A fitter removes this front cover to wire a 230 V, class II cabinet heater. Datum: the box centre at the seam's crown; x right, z up, f forward, in mm.

- Box: about 120.7 x 74.7 at the seam, tapering 2°; the seam is an arc of radius 85 about a horizontal axis. A lip set 1.4 inside the outline stands 3.8 forward.
- One 3.5 tapping screw into a boss at (0, 0), top f 5.
- Dial at (43, -21): hub 10, ending at f 20.5; flange 17, front at f 14.5. It turns 300° for 0 to 60 °C and needs a scale.
- Cable entry 10.5, on the seam at the left, z -20.
- A 5 wide wire slot in the box's top wall, at x 0, behind the seam as far as f -18, to close.
- A live arm ends at x 57, z -21, f 2.2; the surface path to outside must reach 6.3.
- Cabinet air must pass the thermostat by convection; no opening over 12.5.
- 20,000 a year.

The live arm near the seam settles the edge. A 1.25 mm skirt laps the box's lip by 3.8 mm, which brings the path to the outside to about 7 mm. Flame-retardant PC suits this: it shrinks evenly, so the thin skirt follows the lip. The cover is injection moulded in a two-plate tool, its parting line following the seam's arc.

The face is 2.2 mm thick. One screw sits in an 8 mm well at the centre, on a pillar that meets the box's boss. Nine slots low down and five high up, under 2.4 mm wide, let air rise past the thermostat.

The dial's hub comes through a hole with about 0.3 mm of clearance, in a tilted dish that leaves it reachable by screwdriver; its wider flange stays behind. Thirteen sunk ticks, 25° apart, mark every 5 K. A tongue at the top shuts the wire slot, and a half-round notch completes the cable entry. The tongue's underside starts at z 36.4, just above the skirt's inner face at z 36.35, which leaves it 1.15 mm thick at the root. From z 36.0 it would step 0.35 mm below that face and hook behind the core, and the two-plate tool couldn't release it cleanly.

The part in build123d (millimetres):

```python
"""Cover, placed as in the heater: x right, z up, front toward -Y. The brief's datum lies at (0, -81, 54.5); F_ counts forward from y = 0, Z_ up from z = 0."""

from build123d import *

FRONT, SIDE = Plane.XZ, Plane.YZ
WALL, DRAFT, BLEND, PLAY = 2, 0.6, 0.5, 0.15
BODY = 126
HALF = BODY / 2
Z_BASE = 16.5
SCREW_HOLE = 3.9
BOSS_D = 7.5
BOX_W, BOX_H, BOX_TAPER, COVER_T, SKIRT_T = 122, 76, 2, 2.2, 1.25
LAP = 3.8  # the seam's lap is the class II barrier beside the thermostat's live leaves
Z_BOX = Z_BASE + BOX_H / 2
F_FACE, F_SEAM, CROWN_R = 103, 81, 107
F_BOSS, F_HEAD, HEAD_WELL = 86, 99, 8
VENT_W, VENT_PITCH, HIGH_VENTS, LOW_VENTS, LOW_VENT_X = 2.4, 4.1, (59.5, 88), (24.5, 49.5), -6.2
BROW_X, BROW_Z, BROW_R, BROW_TILT = (-5.5, 27.5), 60, 6, 5
DIAL_AT, DISH_R, F_DISH, DISH_TILT, TICKS = (43, 33.5), 10, 99.9, 10.5, 13
WIRE_SLOT = 5
CLAMP_AT = (-52.5, 34.5)
F_CLAMP = 78.5
ENTRY_D = 10.5
DIAL_D = 10
F_FLANGE = 94
SWEEP = 300
SCALE_START = 150


def pad(sketch, start, end, draft=0, on=Plane.XY, blend=0, mode=Mode.ADD):
    """Extrude a sketch from one level of a plane to another; draft narrows it on the way, blend rounds its far edges."""
    faces = [face if face.normal_at().Z > 0 else -face for face in sketch.sketch.faces()]
    solid = extrude(faces, abs(end - start), taper=draft, mode=Mode.PRIVATE)
    if blend:
        solid = solid.fillet(blend, solid.edges().group_by(Axis.Z)[-1])
    add(on.offset(start).location * (solid if end > start else solid.mirror(Plane.XY)), mode=mode)


def pocket(sketch, start, end, draft=0, on=Plane.XY, blend=0):
    pad(sketch, start, end, draft, on, blend, Mode.SUBTRACT)


def outline(corners, mode=Mode.ADD):
    """A polygon of (x, y) or (x, y, corner radius)."""
    face = Face(Wire.make_polygon([corner[:2] for corner in corners]))
    for x, y, radius in (corner for corner in corners if len(corner) == 3):
        face = face.fillet_2d(radius, [face.vertices().sort_by_distance((x, y, 0))[0]])
    add(face if face.normal_at().Z > 0 else -face, mode=mode)


def mirrored(half):
    return half + [(x, -y, *radius) for x, y, *radius in reversed(half)]


def circles(d, *places):
    with Locations(*places):
        Circle(d / 2)


def bars(width, low, high, *xs):
    with Locations(*[(x, (low + high) / 2) for x in xs]):
        Rectangle(width, high - low)


def slots(width, low, high, *xs):
    with Locations(*[(x, (low + high) / 2) for x in xs]):
        SlotOverall(high - low, width, rotation=90)


def front(at, f, turn=0):
    return FRONT.location * Pos(*at, f) * Rot(0, 0, turn)


def box_form(inset, reach):
    """The tapered control box, inset from its outside, out to the arc whose crown lies at reach."""
    with BuildPart() as form:
        with BuildSketch(mode=Mode.PRIVATE) as sketch, Locations((0, Z_BOX)):
            RectangleRounded(BOX_W - 2 * inset, BOX_H - 2 * inset, 2)
        pad(sketch, HALF - 1, F_FACE + 1, BOX_TAPER, FRONT)
        with BuildSketch(mode=Mode.PRIVATE) as sketch:
            circles(2 * (CROWN_R - F_FACE + reach), (CROWN_R - F_FACE, Z_BOX))
        pad(sketch, -HALF, HALF, on=SIDE, mode=Mode.INTERSECT)
    return form.part


def cable_entry(side):
    """A round hole on the seam, run out to the side toward which it leaves the mould."""
    with Locations((-F_CLAMP, CLAMP_AT[1])):
        outline(mirrored([(-side * ENTRY_D / 2, 0.2 - ENTRY_D / 2, ENTRY_D / 2 - 0.3), (side * 6, -0.2 - ENTRY_D / 2)]))


dish_floor = Plane(front(DIAL_AT, F_DISH) * Rot(DISH_TILT, 0, 0))

def dish(grow):
    with BuildPart() as form:
        with BuildSketch(mode=Mode.PRIVATE) as sketch:
            slots(2 * (DISH_R + grow) + 1, DIAL_AT[1] - DISH_R - grow - 0.5, Z_BOX + DISH_R, DIAL_AT[0])
        pad(sketch, F_FACE + 1, F_FLANGE, 5, FRONT)
        split(bisect_by=dish_floor.offset(-grow))
    return form.part

with BuildPart() as room:
    add(box_form(COVER_T, F_FACE - COVER_T))
    fillet(room.faces().sort_by(Axis.Y)[0].edges(), BLEND)
    add(dish(WALL), mode=Mode.SUBTRACT)
with BuildPart() as brow:
    with BuildSketch(mode=Mode.PRIVATE) as sketch:
        outline([(BROW_X[0], Z_BOX - 4), (BROW_X[1], Z_BOX - 4), (BROW_X[1], BROW_Z), (BROW_X[0], BROW_Z, BROW_R)])
    pad(sketch, F_FACE - 1, F_FACE + 1, on=FRONT)
    split(bisect_by=Plane(front((0, Z_BOX - 1.5), F_FACE) * Rot(BROW_TILT, 0, 0)), keep=Keep.BOTTOM)
with BuildPart() as cover:
    add(box_form(0, F_FACE))
    fillet(cover.faces().sort_by(Axis.Y)[0].edges(), BLEND)
    add([room.part, box_form(-1, F_SEAM), box_form(SKIRT_T, F_SEAM + LAP + PLAY), dish(0)], mode=Mode.SUBTRACT)
    add(brow.part)
    # Tongue that shuts the wire slot; its root stays within the skirt's thickness, so that the core draws
    with BuildSketch(mode=Mode.PRIVATE) as sketch:
        bars(WIRE_SLOT - 0.5, Z_BASE + BOX_H - 1.6, Z_BASE + BOX_H - 0.45, 0)
    pad(sketch, F_SEAM - 7.5, HALF + 0.3, DRAFT, FRONT)
    with BuildSketch(mode=Mode.PRIVATE) as sketch:
        cable_entry(1)
    pocket(sketch, -HALF, CLAMP_AT[0], on=SIDE)
    # Screw well and its pillar
    with BuildSketch(mode=Mode.PRIVATE) as sketch:
        circles(HEAD_WELL + 3, (0, Z_BOX))
    pad(sketch, F_FACE - 1, F_HEAD - WALL, 1, FRONT)
    with BuildSketch(mode=Mode.PRIVATE) as sketch:
        circles(BOSS_D, (0, Z_BOX))
    pad(sketch, F_HEAD - WALL, F_BOSS, 1, FRONT)
    with BuildSketch(mode=Mode.PRIVATE) as sketch:
        circles(HEAD_WELL, (0, Z_BOX))
    pocket(sketch, F_FACE + 1, F_HEAD, 2, FRONT)
    with BuildSketch(mode=Mode.PRIVATE) as sketch:
        circles(SCREW_HOLE + 0.2, (0, Z_BOX))
    pocket(sketch, F_BOSS, F_HEAD, DRAFT, FRONT)
    with BuildSketch(mode=Mode.PRIVATE) as sketch:
        slots(VENT_W, *HIGH_VENTS, *[DIAL_AT[0] + k * VENT_PITCH for k in range(-2, 3)])
        for k in range(9):
            slots(VENT_W, LOW_VENTS[0], LOW_VENTS[1] - (2.2 if k in (1, 2) else 0), LOW_VENT_X + k * VENT_PITCH)
        circles(DIAL_D + 0.8, DIAL_AT)
    pocket(sketch, F_FACE + 1, F_FLANGE, 1, FRONT)
    # A tick every 5 K
    with BuildSketch(mode=Mode.PRIVATE) as sketch:
        for k in range(TICKS):
            with Locations(Rot(0, 0, SCALE_START - k * SWEEP / (TICKS - 1)) * Pos(DIAL_D / 2 + 1.4, 0)):
                Rectangle(1 if k % 2 else 2, 0.6, align=(Align.MIN, Align.CENTER))
    pocket(sketch, 1, -0.25, on=dish_floor)

result = cover.part
```
